Design the right ear of a toy cat, 100,000 a year: it glows through a window in its front and must stand a 90 N pull upward. All sizes are outward, forward and up from a point on the neck axis 1 mm below the head's flat base: the head is a dome of 57.5 mm radius at 41.5 mm up, closing at 101.5 mm in a curve fuller than an ellipse (exponent 2.3); a slot 14.1 mm wide in it leads to a 1.5 mm gap between two bosses, 0.4 to 1.9 mm forward, where a 2.3 mm screw passes from the rear at 35 outward and 80 up; and a 3 mm LED stands at 35 outward, 4.4 forward, with its tip 95.6 up. The light guide, 2 mm deep in the ear, faces 17° outward about a vertical line at 38 outward and 13.6 forward, with rounded corners (outward from that line, up) at (14.4, 76.2), (12, 98), (1.8, 116.6), (−8.2, 107.8), (−16.2, 98.4) and (1.2, 91.6).

The ear is both a lamp housing and a handle for a child. I mould it in white ABS as a hollow shell with 1.6 mm walls, open below, so that it stands over the LED and its inside scatters the light to the window.

The front is flat, turned 17° outward and pierced for the light guide. Behind it the shell bulges back to meet the dome, cut to clear it by 0.15 mm. The tip is 118.8 mm up, just above the window. The hollow follows the taper up to 115 mm within the same 1.6 mm walls. If it stopped at 110.7 mm, the tip above it would be solid, about 6 mm thick, and would sink, and the top 5 mm of the window would be a blind pocket with no light behind it. At 115 mm the pocket is down to 1 mm and the solid tip to about 3 mm, where a faint sink may still show. The window is cut 0.1 mm deeper than the guide, so that it opens into the hollow right up to there.

A tab 13.5 mm wide and 1.5 mm thick goes down through the slot, and the head's screw pins it. Under 90 N the screw bears on the tab with 90 / (2.3 × 1.5) = 26 MPa. The 2.45 mm below the 3.1 mm hole shears at 12 MPa. ABS carries both.

The tab's hole runs square to the turned front rather than along the screw, and is oversize for that reason. One slide then forms both hole and window. A shallow line up the flanks is decoration.

CAD program (CadQuery, mm):

```python
"""Right ear."""

import math
import cadquery as cq

BOSS_DRAFT = 0.55
GAP = 0.15
CLEAR_D = 2.6
HEAD_R, HEAD_MID, HEAD_CROWN, HEAD_CHIN, HEAD_FULL = 57.5, 41.5, 60, 42.5, 2.3
HEAD_FLOOR = 1
EAR_AT, EAR_TURN, EAR_FLARE = (38, -13.6), 17, 0.3
EAR_ROWS = [(66, -31, 17.4, 30), (80, -27, 16.8, 28), (90, -22.8, 15.6, 25.5), (100, -17, 13.2, 21), (108, -10.8, 9.6, 15)]  # z, inner, outer, depth
EAR_POINT = [(114, -5.2, 6.3, 9.4), (117.4, -1.6, 4.1, 4.7), (118.8, 0.9, 2.1, 1)]
EAR_HOLLOW, EAR_FOOT, EAR_FULL, EAR_WALL = 115, 70, 2.8, 1.6
EAR_SCREWS, EAR_TAB, EAR_TAB_LOW, EAR_TAB_Y = [(35, 80), (-35, 80)], 13.5, 76, (-1.9, -0.4)  # these screws also pin the ears
GUIDE = [(14.4, 76.2, 0.8), (12, 98, 50), (1.8, 116.6, 1.2), (-8.2, 107.8, 30), (-16.2, 98.4, 0.8), (1.2, 91.6, 30)]
GUIDE_BACK = 2
EAR_SEAM, SEAM_W, SEAM_DEEP = 3.6, 0.6, 0.25  # behind the ear's face


def sin(angle):
    return math.sin(math.radians(angle))


def cos(angle):
    return math.cos(math.radians(angle))


def tan(angle):
    return math.tan(math.radians(angle))


def both_sides(half):
    """A symmetric outline from its right half, listed upward."""
    return [*half, *((-u, v) for u, v in reversed(half) if u)]


def outline(corners, y, grow=0):
    """A closed wire across y through corners (x, z, radius), listed anticlockwise and moved out by grow."""
    points = [cq.Vector(x, z, 0) for x, z, _ in corners]
    runs = []
    for k, corner in enumerate(corners):
        come = (points[k] - points[k - 1]).normalized()
        go = (points[(k + 1) % len(points)] - points[k]).normalized()
        bend = math.atan2(come.cross(go).z, come.dot(go))
        out = cq.Vector(come.y + go.y, -come.x - go.x, 0).normalized()
        apex = points[k] + out * (grow / math.cos(bend / 2))
        radius = max(corner[2] + grow * math.copysign(1, bend), 0.15)
        leg = radius * math.tan(abs(bend) / 2)
        crown = apex - out * math.copysign(radius / math.cos(bend / 2) - radius, bend)
        runs.append((apex - come * leg, crown, apex + go * leg))
    last = runs[-1][2]
    path = cq.Workplane("XZ", origin=(0, y, 0)).moveTo(last.x, last.y)
    for start, crown, end in runs:
        path = path.lineTo(start.x, start.y).threePointArc(crown, end)
    return path.close().val()


def block(x0, x1, y0, y1, z0, z1):
    return cq.Workplane("XY", origin=(x0, y0, z0)).box(x1 - x0, y1 - y0, z1 - z0, centered=False)


def quadrant(a, b, n, steps):
    """Evenly spaced points from (a, 0) to (0, b) on an oval of fullness n (2 is an ellipse), the last left off."""
    fine = [(a * abs(cos(k * 0.3)) ** (2 / n), b * sin(k * 0.3) ** (2 / n)) for k in range(301)]
    run = [0]
    for p, q in zip(fine, fine[1:]):
        run.append(run[-1] + math.dist(p, q))
    points = []
    for k in range(steps):
        along = run[-1] * k / steps
        i = max(j for j, length in enumerate(run) if length <= along)
        share = (along - run[i]) / (run[i + 1] - run[i])
        points.append(tuple(p + (q - p) * share for p, q in zip(fine[i], fine[i + 1])))
    return points


def oval(z, u0, u1, v0, v1, seam=2):
    """A smooth closed section of the ear, widest at its front face and sheared by the flare."""
    u, half = (u0 + u1) / 2, (u1 - u0) / 2
    upper, lower = quadrant(half, v1, EAR_FULL, 6), quadrant(half, -v0, EAR_FULL, 6)
    right = [(0, v0), *((a, -b) for a, b in lower[:0:-1]), *upper, (0, v1)]
    points = [cq.Vector(u + a + EAR_FLARE * b, b, z) for a, b in both_sides(right)]
    edge = cq.Edge.makeSpline(points[seam:] + points[:seam], periodic=True, parameters=list(range(len(points) + 1)))
    return cq.Wire.assembleEdges([edge])


def flowing(rows, count):
    """Rows at even steps on curves that pass through the given rows and never overshoot them."""
    steps = [math.hypot(b[0] - a[0], max(abs(v - u) for u, v in zip(a[1:], b[1:]))) for a, b in zip(rows, rows[1:])]
    rates = [[(v - u) / h for u, v in zip(a, b)] for a, b, h in zip(rows, rows[1:], steps)]
    slopes = [rates[0], *([2 * p * q / (p + q) if p * q > 0 else 0 for p, q in zip(a, b)] for a, b in zip(rates, rates[1:])), rates[-1]]
    out = []
    for i in range(count):
        s, k = i * sum(steps) / (count - 1), 0
        while k < len(steps) - 1 and s > steps[k]:
            s, k = s - steps[k], k + 1
        t, h = s / steps[k], steps[k]
        out.append([(1 + 2 * t) * (1 - t) ** 2 * a + t * (1 - t) ** 2 * h * p + t * t * (3 - 2 * t) * b + t * t * (t - 1) * h * q
                    for a, b, p, q in zip(rows[k], rows[k + 1], slopes[k], slopes[k + 1])])
    return out


def inward(rows, wall):
    """Rows (place, low, high, low, high) moved in by a wall, square to their slope."""
    out = []
    for k, row in enumerate(rows):
        a, b = rows[max(k - 1, 0)], rows[min(k + 1, len(rows) - 1)]
        out.append((row[0], *(row[i] + wall * math.hypot(1, (b[i] - a[i]) / (b[0] - a[0])) * (1 if i % 2 else -1) for i in range(1, 5))))
    return out


EAR = cq.Location((*EAR_AT, 0), (0, 0, 1), EAR_TURN)


def head_ball(wall=0):
    radius, floor = HEAD_R - wall, HEAD_FLOOR + wall - 0.3
    crown, chin = HEAD_CROWN - wall, HEAD_CHIN - wall
    rim = radius * math.sqrt(1 - ((HEAD_MID - floor) / chin) ** 2)
    lower = [(r, HEAD_MID - h) for r, h in quadrant(radius, chin, 2, 9) if r > rim + 4]
    upper = [(r, HEAD_MID + h) for r, h in quadrant(radius, crown, HEAD_FULL, 10)]
    top = HEAD_MID + crown
    return (
        cq.Workplane("XZ")
        .moveTo(rim, floor)
        .spline([*lower[:0:-1], *upper, (1, top)], includeCurrent=True)
        .lineTo(0, top)
        .lineTo(0, floor)
        .close()
        .revolve(360, (0, 0), (0, 1))
        .rotate((0, 0, 0), (0, 0, 1), -80)
    )


def before_ear(wall=0):
    """All in front of the left ear's flat face."""
    front = (
        cq.Workplane("YZ", origin=(-60, 0, 0))
        .polyline([(-50, 40), (wall - 0.5, 40), (wall + 0.7, 140), (-50, 140)])
        .close()
        .extrude(120)
    )
    return cq.Workplane(obj=front.val().moved(EAR))


def ear_loft(rows, count):
    """The left ear's rows lie about its own front face."""
    return cq.Workplane(obj=cq.Solid.makeLoft([oval(*row) for row in flowing(rows, count)]).moved(EAR))


def ear_seam():
    """A line up both flanks; the ear is one moulding"""
    rows = inward([(z, u0, u1, -depth, depth) for z, u0, u1, depth in EAR_ROWS + EAR_POINT[:1]], SEAM_DEEP)
    slab = block(-40, 40, EAR_SEAM, EAR_SEAM + SEAM_W, EAR_FOOT + 1, EAR_POINT[0][0] - 0.5)
    return cq.Workplane(obj=slab.val().moved(EAR)).cut(ear_loft(rows, 18))


def ear_body(wall=0):
    rows = inward([(z, u0, u1, -depth, depth) for z, u0, u1, depth in EAR_ROWS + EAR_POINT], wall)
    if wall:  # the last row is too small to be hollow
        return ear_loft(rows[:-1], 16).cut(before_ear(wall)).cut(block(-70, 70, -70, 70, EAR_HOLLOW, 130))
    return ear_loft(rows, 24).cut(before_ear())


def ear_tab():
    """Trimmed where it runs into the curved wall."""
    width, depth = EAR_TAB - 2 * 0.04, EAR_TAB_Y[1] - EAR_TAB_Y[0] - 2 * 0.04
    height = EAR_POINT[-1][0] - EAR_TAB_LOW
    spread = 2 * height * tan(BOSS_DRAFT)
    return (
        cq.Workplane("XY", origin=(EAR_SCREWS[0][0], sum(EAR_TAB_Y) / 2, EAR_TAB_LOW))
        .rect(width, depth)
        .workplane(offset=height)
        .rect(width + spread, depth + spread)
        .loft(ruled=True)
        .intersect(ear_body(EAR_WALL / 2))
    )


def ear_window():
    """A little deeper than the guide, so that it opens into the hollow right up to the hollow's top."""
    tip, root, grow = GUIDE_BACK + 0.1, -3, 0.09
    wires = [outline(GUIDE, tip, grow), outline(GUIDE, root, grow + (tip - root) * tan(1))]
    return cq.Workplane(obj=cq.Solid.makeLoft(wires, True).moved(EAR))


def ear_tab_hole():
    """It lies along the window, so that one slide draws both."""
    (x, z), ahead = EAR_SCREWS[0], cq.Vector(sin(EAR_TURN), -cos(EAR_TURN), 0)
    start = cq.Vector(x, sum(EAR_TAB_Y) / 2, z) - ahead * 1.8
    return cq.Workplane(obj=cq.Solid.makeCylinder(CLEAR_D / 2 + 0.25, 3.6, start, ahead))


def make_ear_left():
    return (
        ear_body()
        .cut(ear_seam())
        .cut(ear_body(EAR_WALL))
        .cut(head_ball(-GAP))
        .cut(block(0, 70, -40, 40, 50, EAR_FOOT))
        .union(ear_tab())
        .cut(ear_window())
        .cut(ear_tab_hole())
    )


result = make_ear_left().mirror("YZ")
```
